A servomotor sticks out sideways from a welding robot's forearm, just above the torch cable. It and its plugs need a cover against spatter and dust.

Datum: x along the forearm's roll axis, y left, z up.
- Seat on the forearm: plane y 40, M5 threads at x 178 and 243, z 69; 0.5 mm gasket
- The forearm's body starts behind x 150 and below z 0
- Motor: 40 mm square, centre x 302.7, z 51, reaching to y −37
- Torch cable: 20 mm thick, along y 0, z 0, rising about 9 mm by x 342; it must stay free
- An 8 mm lead bundle comes from the rear at z 39, through a split grommet 14 mm square
- Knocks from fixtures
- One per robot, 1,000 robots a year

The cover has to be deep, notched and tough, which sheet metal would only give with welded seams. I cast it in A356 with 4 mm walls and 1.5° of draft, and mill just the joint face and the grommet's slot. It starts at x 152.5 and z 2.5, so the rough casting clears the forearm by at least 2 mm, and ends at x 342, y −76.

A notch up to z 24 lets the cable pass beneath a closed floor. Outboard of it the hood comes down again and shields the upper part of the cable from the side. A second recess ends at x 200, where the grommet slides into a slot open to the joint face.

The two screws sit in deep counterbores that leave 45 mm under their heads. So 55 mm screws do, and the heads are out of the spatter.

The part in build123d (millimetres):

```python
"""Hood."""

import math
from typing import NamedTuple
from build123d import *

DRAFT = 1.5
STOCK = 3  # a facing cutter clears three times this; the joint face is cast with 2 to mill off
SHELL = 4  # wall of the cast covers
PITCH = {3: 0.5, 4: 0.7, 5: 0.8, 6: 1, 8: 1.25, 10: 1.5, 12: 1.75, 14: 2}  # ISO 261
HOOD_X, HOOD_Y, HOOD_Z = (151, 342), (-76, 40), (1, 80)
X, Y, Z = Vector(1, 0, 0), Vector(0, 1, 0), Vector(0, 0, 1)


def facing(at, out, across=None):
    """The plane through a point that looks along out."""
    return Plane(Vector(at), across or (Y if abs(Vector(out).X) > 0.9 else X), Vector(out))


def polar(r, angle, z=0):
    return Vector(r * math.cos(math.radians(angle)), r * math.sin(math.radians(angle)), z)


def shifted(points, by):
    return [Vector(p) + by for p in points]


def corners(u0, u1, v0, v1, r):
    return [(u1 - r, v0 + r, r), (u1 - r, v1 - r, r), (u0 + r, v1 - r, r), (u0 + r, v0 + r, r)]


def outline(circles, out=Z, level=0, inset=0):
    """The face inside a band drawn anticlockwise round circles (u, v, r); a negative r is a hollow. u and v are the two axes beside out."""
    lay = lambda p: (level, p.X, p.Y) if out.X else (p.X, level, p.Y) if out.Y else (p.X, p.Y, level)
    wheels = [(Vector(u, v), r - inset) for u, v, r in circles]
    pairs = list(zip(wheels, wheels[1:] + wheels[:1]))
    normals = [math.degrees(math.atan2((b - a).Y, (b - a).X) - math.acos((r - s) / (b - a).length)) for (a, r), (b, s) in pairs]
    edges = []
    for k, ((a, r), (b, s)) in enumerate(pairs):
        come, go = normals[k - 1], normals[k]
        turn = (go - come) % 360 if r > 0 else -((come - go) % 360)
        edges.append(Edge.make_three_point_arc(*(lay(a + polar(r, t)) for t in (come, come + turn / 2, go))))
        edges.append(Edge.make_line(lay(a + polar(r, go)), lay(b + polar(s, go))))
    face = Face(Wire(edges))
    return face if face.normal_at().dot(out) > 0 else -face


def boss(circles, out, level, height, edge=0, inset=0, draft=DRAFT):
    """A drafted block on an outline, its far edge rounded."""
    with BuildPart(mode=Mode.PRIVATE) as block:
        extrude(outline(circles, out, level, inset), amount=height, taper=draft)
        if edge:
            fillet(block.faces().sort_by(Axis((0, 0, 0), out))[-1].edges(), edge)
    return block.part


def turned(profile, at=(0, 0, 0), out=Z):
    """A solid of revolution from corners (r, height) or (r, height, fillet)."""
    plane = facing(at, out)
    with BuildPart(mode=Mode.PRIVATE) as solid:
        with BuildSketch(Plane(plane.origin, plane.x_dir, -plane.y_dir)) as half:
            Polygon(*[p[:2] for p in profile], align=None)
            for r, height, radius in (p for p in profile if len(p) > 2):
                fillet(half.vertices().sort_by_distance((r, height, 0))[0], radius)
        revolve(axis=Axis(plane.origin, plane.z_dir))
    return solid.part


def cut(*tools):
    if tools:
        add(list(tools), mode=Mode.SUBTRACT)


class Flat(NamedTuple):
    """A milled face or pocket: all that stands above level inside the outline."""
    name: str
    circles: list
    out: Vector
    level: float
    depth: float = 3 * STOCK
    fits: bool = False  # a slot whose flanks are finished to size

    def cutters(self):
        return [Solid.extrude(outline(self.circles, self.out, self.level), self.out * self.depth)]


class Holes(NamedTuple):
    """Drilled holes from their mouths; thread is the tapped depth of a metric thread d."""
    name: str
    spots: list
    out: Vector
    d: float
    depth: float
    thread: float = 0
    reamed: bool = False
    pointed: bool = False  # ends in the drill's cone
    fine: float = 0  # pitch, if not the coarse one

    @property
    def pitch(self):
        return self.fine or PITCH[self.d]

    @property
    def drill(self):
        return round(self.d - self.pitch + 0.01, 1) if self.thread else self.d

    def cutters(self):
        r, core = self.d / 2, self.drill / 2
        foot = [(r, -self.thread), (core, -self.thread), (core, -self.depth)] if 0 < self.thread < self.depth else [(r, -self.depth)]
        hole = turned([(0, 1), (r, 1), *foot, (0, -self.depth - 0.6 * r * self.pointed)])
        return [Plane(Vector(p), z_dir=self.out).location * hole for p in self.spots]


def grommet_slot(at, through, width, depth):
    """A slot across a wall, down from a joint face that looks along y."""
    u, v = (16, width / 2) if through.X else (width / 2, 16)
    return Flat("grommet slot", corners(at.X - u, at.X + u, at.Z - v, at.Z + v, 5.5), Y, at.Y - depth, depth)


def machine(features):
    for feature in features:
        if not isinstance(feature, Holes):
            cut(*feature.cutters())
    cut(*[tool for feature in features if isinstance(feature, Holes) for tool in feature.cutters()])


HOOD_SPOTS = [(x, HOOD_Y[1], z) for x, z in ((178, 69), (243, 69))]
HOOD_GRIP, HOOD_PLAY = 45, 1.5
HOOD_OUTLINE = corners(HOOD_X[0] + HOOD_PLAY, HOOD_X[1], HOOD_Z[0] + HOOD_PLAY, HOOD_Z[1], 14)
HOOD_FLOOR, HOOD_STEP = 24, (200, 52)  # the floor over the torch cable, and the corner of the recess in which the harness enters
HOOD_NOTCHES = [corners(110, 385, -40, HOOD_FLOOR, 24), corners(100, HOOD_STEP[0], -30, HOOD_STEP[1], 5)]
HOOD_ENTRY, HOOD_GROMMET = Vector(HOOD_STEP[0] + SHELL / 2, HOOD_Y[1], 39), (14, 14)
HOOD_CUTS = [
    Flat("joint face", corners(120, 370, -30, 115, 11), Y, HOOD_Y[1]),
    grommet_slot(HOOD_ENTRY, X, *HOOD_GROMMET),
    Holes("screw holes", HOOD_SPOTS, Y, 6, HOOD_GRIP + 0.5),
    Holes("counterbores", shifted(HOOD_SPOTS, Y * (HOOD_Y[0] - HOOD_Y[1])), -Y, 10, HOOD_Y[1] - HOOD_Y[0] - HOOD_GRIP),
]


def hood_notch(wall=0):
    """The ways of the torch cable and of the harness."""
    with BuildPart(mode=Mode.PRIVATE) as notch:
        for shape, depth, edge in zip(HOOD_NOTCHES, (76, 56), (16, 2)):
            add(boss(shape, -Y, HOOD_Y[1] + 2, depth + wall, edge + wall, -wall))
    return notch.part


def hood_skin():
    depth = HOOD_Y[1] - HOOD_Y[0] + 2
    with BuildPart() as room:
        add(boss(HOOD_OUTLINE, -Y, HOOD_Y[1] + 2, depth - SHELL, 6, SHELL))
        for x, y, z in HOOD_SPOTS:
            cut(boss([(x, z, 8.5), (x, z + 20, 8.5)], Y, HOOD_Y[0], depth))
        cut(hood_notch(SHELL))
    with BuildPart() as hood:
        add(boss(HOOD_OUTLINE, -Y, HOOD_Y[1] + 2, depth, 10))
        cut(room.part)
        cut(hood_notch())
    return hood.part


blank = hood_skin()
features = HOOD_CUTS

with BuildPart() as piece:
    add(blank)
    machine(features)

result = piece.part
```
